- Aft end of a sliding battery carriage in a dry, round hull of 326 mm bore. It ties the battery's bars together, runs on two rails and takes the drive.
- Datum: hull axis; x sideways, y up.
- Rails at (±100, 88); their bushes need 25 mm seats 8 mm long and no longer, as each is held between its flange and a circlip.
- Drive nut at (0, 88): 22 mm body, four M4 screws on a 32 mm circle.
- Position sensor rod, M4, at (−58, 88).
- Four battery bars with M8 threads at (±138, 23) and (±80, −121), on the fore side.
- A 30 mm rubber buffer meets the aft face at (0, 42).
- A proximity switch at x = 0 has its face at y = 110.5 and must sense this part pass 2 to 3 mm below.
- Load: the nut pushes with up to 1,000 N against the buffer.
- 10 a year.

This is a flat part with many holes at ten a year, so it is laser-cut from 8 mm 6061-T6 plate; seats and screw holes are then made in a jig.

The outline is a disc of 158 mm radius, 5 mm clear of the bore. It is cut flat at y = 108, so the edge itself passes 2.5 mm under the switch and no separate target is needed.

At the stop, 1,000 N acts 46 mm above the buffer, a moment of 46 N m. If only the 85 mm strip between the windows at the buffer's height carries it, the stress is 46,000 x 6 / (85 x 8²) = 51 MPa, well under yield.

Two windows of 96 mm and two of 62 mm save 0.44 kg and leave solid metal behind the buffer. The bar screws are countersunk from the aft face, so their heads don't stand out toward the stop. The nut has a 22.3 mm hole and takes its place from the lead screw.

The part in CadQuery (millimetres):

```python
"""Carriage aft plate."""

import math
import cadquery as cq

CLEARANCE = {3: 3.4, 4: 4.5, 5: 5.5, 6: 6.6, 8: 9, 10: 11}
SUNK_HEAD = {4: 8.96, 5: 11.2, 6: 13.44, 8: 17.92}  # ISO 10642
SUNK_BY = 0.15


def polar(r, angle):
    return r * math.cos(math.radians(angle)), r * math.sin(math.radians(angle))


def ring_of(pcd, count=4, first=45):
    return [polar(pcd / 2, first + k * 360 / count) for k in range(count)]


def mirrored(*spots):
    return [(side * x, y) for x, y in spots for side in (1, -1)]


PACK_BARS = mirrored((138, 23), (80, -121))
PLATE_T = 8
DRIVE_V = 88
RAIL_U = 100
RAILS = mirrored((RAIL_U, DRIVE_V))
POT_AT = (-58, DRIVE_V)
CARRIAGE_R, CARRIAGE_TOP = 158, 108
RAIL_BUSH_D, NUT_D, NUT_PCD = 25, 22, 32


def cut_disc(r, top, thickness):
    """A disc that is cut flat at the height top."""
    half_flat = math.sqrt(r**2 - top**2)
    return (
        cq.Workplane("XY")
        .moveTo(-half_flat, top)
        .threePointArc((0, -r), (half_flat, top))
        .close()
        .extrude(thickness)
        .edges("|Z")
        .edges(">Y")
        .fillet(4)
    )


NUT_BOLTS = [(x, DRIVE_V + y) for x, y in ring_of(NUT_PCD)]

result = (
    cut_disc(CARRIAGE_R, CARRIAGE_TOP, PLATE_T)
    .faces(">Z")
    .workplane(origin=(0, 0, 0))
    .pushPoints(mirrored((62, -2)))
    .hole(96)
    .pushPoints(mirrored((42, -89)))
    .hole(62)
    .pushPoints(RAILS)
    .hole(RAIL_BUSH_D)
    .pushPoints(PACK_BARS)
    .cskHole(CLEARANCE[8], SUNK_HEAD[8] + 2 * SUNK_BY, 90)
    .pushPoints([(0, DRIVE_V)])
    .hole(NUT_D + 0.3)
    .pushPoints([*NUT_BOLTS, POT_AT])
    .hole(CLEARANCE[4])
)
```
